- Stiffens the hinged hood of a forklift, on which the driver's seat stands.
- The hood is 3 mm sheet, straight from side to side. Two upright ribs under it have their inner faces 898 mm apart.
- Two of these parts cross between the ribs, close under the front and rear seat bolts.
- The seat's two feet press on the hood 104 mm from the left rib and 284 mm from the right one.
- Driver and seat weigh 1.2 kN together. One of the two parts should be able to carry all of it.
- The lap belt is anchored on the seat's frame, just ahead of the rear seat bolts. If the truck tips or stops hard, the belt's pull goes through these parts into the ribs too.
- Below the sheet, 80 mm is free above the battery.
- 600 a year; dry, under the hood.

The 3 mm sheet alone would sag between the ribs, so the seat's weight has to be led sideways into them. A straight bar on edge, welded to the sheet and to both ribs, does it with two saw cuts and no drilling.

I take S235 flat, 19.05 mm wide and 31.75 mm high, 898 mm long. If one beam carries the full 1.2 kN, each foot presses with 600 N. The right rib then takes 480 N, and the moment under the right foot is 480 × 0.284 = 136 Nm. With 3,200 mm³ that is 43 MPa, which leaves room for jolts. Shared between the two beams it is half as much.

The belt pulls the seat upward through the same two feet, and mostly on the rear beam. S235 of this thickness yields at 225 MPa, so one beam bears a pull of about 1.2 × 225 / 43 = 6.3 kN. I don't have the belt's load yet. It must come from the seat's maker before the beam is made, and if it is more than that, the bar must be higher.

The height takes less than half of the free 80 mm, so the battery's plugs stay clear when the hood shuts.

The part in OpenSCAD (millimetres):

```openscad
// Hood beam.

$fn = 96;

T19 = 19.05;
T32 = 31.75;
RIB_Y = 449;

module hood_beam() {
    translate([-T19 / 2, -RIB_Y, -T32])
        cube([T19, 2 * RIB_Y, T32]);
}

hood_beam();
```
